Ten a year: the body shell of a small indoor combat robot. In mm, x from centreline, y back from front, z from ground.

- Covers 180×120 at z 12 and 80, M3 at (±85.5, 5.5/113); lid groove 72×2.8×2.4 at (−32.75, 115.2).
- Wheels Ø92×18, centres y 59, z 46, inner faces x ±76.5.
- Arms: M3 at x ±56/±81, z 19/73; pointed keys 22×37×3.5 at x ±59.5, z 46; each may load 2,330 N down at y −42.
- Gearmotors on wheel axis: faces x ±70.3, boss Ø13, body Ø25, can Ø24.4, M3 20 apart in y; straps, M3 at x ±31.5, y 41/77, z 46.
- Switch, 28 wide: 2 mm plate, top at (−13.5, 15, 70), tilted 35° forward; M3 19 and 26.5 to −x.
- Battery 60×23×30 at (−24, 94); clamp M3 at x −20.5, y 78/110, z 47.6.
- Board M3 52×26 apart about (40, 99), z 19.6.
- Taped units: (50.5, 44.5), (0, 50), (−48, 23.5).

So many seats at odd heights and angles suit one print. I use PETG, which stands the motors' warmth, printed floor down.

The arms decide the front. With nothing under the nose, 2,330 N × 42 mm over screws 54 mm apart pulls about 910 N on each upper insert. The front wall is therefore 4 mm, with ribs behind it for the inner inserts, and the corners stay solid around the outer ones. Between their screws the corners are hollow, under 45° roofs that print without support; the key windows and motor holes are pointed for the same reason.

Other walls are 2.4 mm. Behind the battery the wall is 6 mm, and a 2 mm tongue ties its top edge to the lid. The 1.6 mm floor is open where it carries nothing, as the lower cover closes it.

Saddles hold the motor cans, 3.2 mm pads their faces, and 10 mm fences the battery. The wells leave the tyres 1 mm at each end.

The part in CadQuery (millimetres):

```python
"""Chassis."""

from math import cos, radians, sin, sqrt, tan
import cadquery as cq

SIDES = (1, -1)
M3_CLEAR = 3.4
INSERT_D, INSERT_SHORT, INSERT_LONG, INSERT_RELIEF = 4, 4, 6, 1
BOSS_D = 9
EDGE = 0.4  # broken edges and lead-ins
SLIP = 0.2  # play between printed pieces
AXIS_Z = 46  # the wheels' axis above the ground
BODY_W = 180
BODY_L = 120
CHASSIS_H = 68
WELL_DEPTH, WELL_L, WHEEL_Y = 16.5, 94, 59
FRONT_WALL = 4
WALL, FLOOR_T = 2.4, 1.6
FLOOR_WINDOWS = [((-53, 58), (28, 36)), ((5, 21), (56, 24)), ((39, 99), (40, 26))]  # middle, size
ARMOUR_T, ARMOUR_TO, TONGUE = 6, 8, (70, 2.4, 2)  # the rear wall behind the battery, and its tongue in the lid
EAR_HOLLOW = 40  # height of the hollows in the four corners
COVER_SCREWS = [(s * 85.5, y) for s in SIDES for y in (5.5, 113)]
CHASSIS_Z, LID_Z = AXIS_Z - CHASSIS_H / 2, AXIS_Z + CHASSIS_H / 2
FLOOR_Z = CHASSIS_Z + FLOOR_T
SIDE_X = BODY_W / 2 - WELL_DEPTH
TONGUE_AT = ((ARMOUR_TO - SIDE_X) / 2, BODY_L - ARMOUR_T + TONGUE[1] / 2)
ARM_W = 43.5
ARM_X = BODY_W / 2 - ARM_W
ARM_SCREWS = [(across, s * 27) for across in (9.5, 34.5) for s in SIDES]
KEY_AT = 13
KEY_W = 22
KEY_H = 37
GEARBOX_D = 25
CAN_D = 24.4
NOSE_D = 13
GEAR_PITCH = 20
PAD_T = 3.2
SADDLE_X = 31.5
SADDLE_W = 8
SADDLE_L = 44
SADDLE_PITCH = 36
SADDLE_ARCH = (34, 16)
SWITCH_AT = cq.Plane(origin=(-13.5, 15, 70), xDir=(1, 0, 0), normal=(0, -sin(radians(35)), cos(radians(35))))
SWITCH_BODY = (28, 15, 18)
PLATE_T = 2
PLATE_FROM = -30.5
PLATE_SCREWS = [(-19, 0), (-26.5, 0)]
BATTERY, BATTERY_AT, BAY_PLAY = (60, 23, 30), (-24, 94), 1  # above the fence a finger has 17 mm between the pack and the nearer side wall
FOAM = (54, 21, 3)
SQUEEZE = 1
BATTERY_Z = FLOOR_Z + FOAM[2] - SQUEEZE
CLAMP_Z = BATTERY_Z + BATTERY[2] + FOAM[2] - SQUEEZE
CLAMP_X = -20.5
CLAMP_W = 12
CLAMP_PITCH = 32
FENCE_T = 2.4
FENCE_H = 10
BOARD_AT = (40, 99)
BOARD_HOLES = (52, 26)
POST_H = 6
POST_D = 8
BOARD_Z = FLOOR_Z + POST_H


def key_outline(play):
    """An arm's key; its pointed ends let the window print without support."""
    x, y = KEY_W / 2 + play, KEY_H / 2 + 1.5 * play
    return [(0, -y), (x, x - y), (x, y - x), (0, y), (-x, y - x), (-x, x - y)]


room_l, bay_l, bay_w = BODY_L - FRONT_WALL - WALL, BATTERY[0] + BAY_PLAY, BATTERY[1] + BAY_PLAY
wells = (
    cq.Workplane("XY", origin=(0, WHEEL_Y, CHASSIS_Z))
    .pushPoints([(s * BODY_W / 2, 0) for s in SIDES])
    .rect(2 * WELL_DEPTH, WELL_L)
    .extrude(CHASSIS_H)
)
room = (
    cq.Workplane("XY", origin=(0, FRONT_WALL + room_l / 2, FLOOR_Z))
    .rect(2 * (SIDE_X - WALL), room_l)
    .extrude(CHASSIS_H)
    .edges("|Z")
    .fillet(1)
)
chassis = (
    cq.Workplane("XY", origin=(0, 0, CHASSIS_Z))
    .box(BODY_W, BODY_L, CHASSIS_H, centered=(True, False, False))
    .cut(wells)
    .cut(room)
)

# The corners are hollow between their screws, under roofs at 45 degrees
sill, eaves = AXIS_Z - EAR_HOLLOW / 2, AXIS_Z + EAR_HOLLOW / 2
for y0, y1 in ((FRONT_WALL, WHEEL_Y - WELL_L / 2 - WALL), (WHEEL_Y + WELL_L / 2 + WALL, BODY_L - WALL)):
    chassis = chassis.cut(
        cq.Workplane("YZ")
        .polyline([(y0, sill), (y1, sill), (y1, eaves), ((y0 + y1) / 2, eaves + (y1 - y0) / 2), (y0, eaves)])
        .close()
        .extrude(BODY_W / 2 - WALL, both=True)
    )

# Ribs behind the front wall take the arms' inner screws; the upper ones rise at 45 degrees
inner, high = ARM_SCREWS[0]
deep, top = INSERT_LONG + 4, AXIS_Z + high - BOSS_D / 2
for s in SIDES:
    ribs = cq.Workplane("YZ", origin=(s * (ARM_X + inner), 0, 0))
    chassis = chassis.union(
        ribs.polyline([(1, top - deep + 1), (deep, top), (deep, LID_Z), (1, LID_Z)])
        .close()
        .extrude(BOSS_D / 2, both=True)
    ).union(
        ribs.center((1 + deep) / 2, CHASSIS_Z + (LID_Z - top) / 2)
        .rect(deep - 1, LID_Z - top)
        .extrude(BOSS_D / 2, both=True)
    )

# Windows for the arms' keys
for s in SIDES:
    chassis = chassis.cut(
        cq.Workplane("XZ", origin=(s * (ARM_X + KEY_AT), 0, AXIS_Z))
        .polyline(key_outline(SLIP))
        .close()
        .extrude(-FRONT_WALL)
    )

# Thick wall behind the battery; its tongue ties the top edge to the lid
armour = cq.Workplane("XY", origin=(-SIDE_X, BODY_L - ARMOUR_T, CHASSIS_Z)).box(
    SIDE_X + ARMOUR_TO, ARMOUR_T, CHASSIS_H, centered=False
)
tongue = (
    cq.Workplane("XY", origin=(*TONGUE_AT, LID_Z))
    .box(*TONGUE, centered=(True, True, False))
    .faces(">Z")
    .chamfer(EDGE)
)
chassis = chassis.union(armour).union(tongue)

# The floor is open where it carries nothing; the base plate closes it
for middle, size in FLOOR_WINDOWS:
    chassis = chassis.cut(
        cq.Workplane("XY", origin=(*middle, CHASSIS_Z)).rect(*size).extrude(FLOOR_T).edges("|Z").fillet(4)
    )

# Pads and saddles for the gearmotors
arch_w, arch_h = SADDLE_ARCH
arch_top = arch_w / 2 - arch_h / tan(radians(50))
saddle_plane = cq.Workplane("YZ", origin=(0, WHEEL_Y, FLOOR_Z))
saddle = (
    saddle_plane.center(0, (AXIS_Z - FLOOR_Z) / 2)
    .rect(SADDLE_L, AXIS_Z - FLOOR_Z)
    .extrude(SADDLE_W / 2, both=True)
    .cut(
        saddle_plane.polyline([(-arch_w / 2, 0), (arch_w / 2, 0), (arch_top, arch_h), (-arch_top, arch_h)])
        .close()
        .extrude(SADDLE_W / 2, both=True)
    )
    .cut(
        saddle_plane.center(0, AXIS_Z - FLOOR_Z)
        .circle((CAN_D + SLIP) / 2)
        .extrude(SADDLE_W / 2, both=True)
    )
)
nose_r = (NOSE_D + SLIP) / 2
shoulder = nose_r / sqrt(2)
for s in SIDES:
    pad_x = s * (SIDE_X - PAD_T / 2)
    pad = cq.Workplane("XY", origin=(pad_x, WHEEL_Y, FLOOR_Z)).box(
        PAD_T, GEARBOX_D + 5, AXIS_Z - FLOOR_Z + GEARBOX_D / 2 + 2, centered=(True, True, False)
    )
    gear_plane = cq.Workplane("YZ", origin=(pad_x, WHEEL_Y, AXIS_Z))
    nose = (  # a pointed roof prints without support
        gear_plane.moveTo(-shoulder, shoulder)
        .lineTo(0, 2 * shoulder)
        .lineTo(shoulder, shoulder)
        .threePointArc((0, -nose_r), (-shoulder, shoulder))
        .close()
        .extrude(PAD_T / 2, both=True)
    )
    screws = (
        gear_plane.pushPoints([(t * GEAR_PITCH / 2, 0) for t in SIDES])
        .circle(M3_CLEAR / 2)
        .extrude(PAD_T / 2, both=True)
    )
    chassis = chassis.union(pad).union(saddle.translate((s * SADDLE_X, 0, 0))).cut(nose).cut(screws)

# Sloping ledge for the switch plate
low, crest, back = [
    SWITCH_AT.toWorldCoords((PLATE_FROM, y, z)) for y, z in ((-16, -PLATE_T), (8, -PLATE_T), (8, -PLATE_T - 6))
]
chassis = chassis.union(
    cq.Workplane("YZ", origin=(low.x, 0, 0))
    .polyline([(low.y, low.z), (low.y, back.z - (back.y - low.y)), (back.y, back.z), (crest.y, crest.z)])
    .close()
    .extrude(-PLATE_FROM - SWITCH_BODY[0] / 2 - 1)
)

# Battery bay and board posts
fence = (
    cq.Workplane("XY", origin=(*BATTERY_AT, FLOOR_Z))
    .rect(bay_l + 2 * FENCE_T, bay_w + 2 * FENCE_T)
    .rect(bay_l, bay_w)
    .extrude(FENCE_H)
)
clamp_posts = (
    cq.Workplane("XY", origin=(CLAMP_X, BATTERY_AT[1], FLOOR_Z))
    .rarray(1, CLAMP_PITCH, 1, 2)
    .rect(CLAMP_W, BODY_L - ARMOUR_T - BATTERY_AT[1] - bay_w / 2)
    .extrude(CLAMP_Z - FLOOR_Z)
)
board_posts = (
    cq.Workplane("XY", origin=(*BOARD_AT, FLOOR_Z))
    .rarray(*BOARD_HOLES, 2, 2)
    .circle(POST_D / 2)
    .extrude(POST_H)
)
chassis = chassis.union(fence).union(clamp_posts).union(board_posts)

# Holes for the threaded inserts
chassis = chassis.cut(
    cq.Workplane("XZ", origin=(0, 0, AXIS_Z))
    .pushPoints([(s * (ARM_X + x), z) for s in SIDES for x, z in ARM_SCREWS])
    .circle(INSERT_D / 2)
    .extrude(-(INSERT_LONG + INSERT_RELIEF))
)
short = INSERT_SHORT + INSERT_RELIEF
chassis = chassis.cut(
    cq.Workplane("XY", origin=(0, 0, CHASSIS_Z)).pushPoints(COVER_SCREWS).circle(INSERT_D / 2).extrude(short)
)
for seats in (
    cq.Workplane("XY", origin=(0, 0, LID_Z)).pushPoints(COVER_SCREWS),
    cq.Workplane("XY", origin=(0, WHEEL_Y, AXIS_Z)).rarray(2 * SADDLE_X, SADDLE_PITCH, 2, 2),
    cq.Workplane("XY", origin=(CLAMP_X, BATTERY_AT[1], CLAMP_Z)).rarray(1, CLAMP_PITCH, 1, 2),
    cq.Workplane("XY", origin=(*BOARD_AT, BOARD_Z)).rarray(*BOARD_HOLES, 2, 2),
    cq.Workplane(SWITCH_AT).workplane(offset=-PLATE_T).pushPoints(PLATE_SCREWS),
):
    chassis = chassis.cut(seats.circle(INSERT_D / 2).extrude(-short))

result = chassis
```
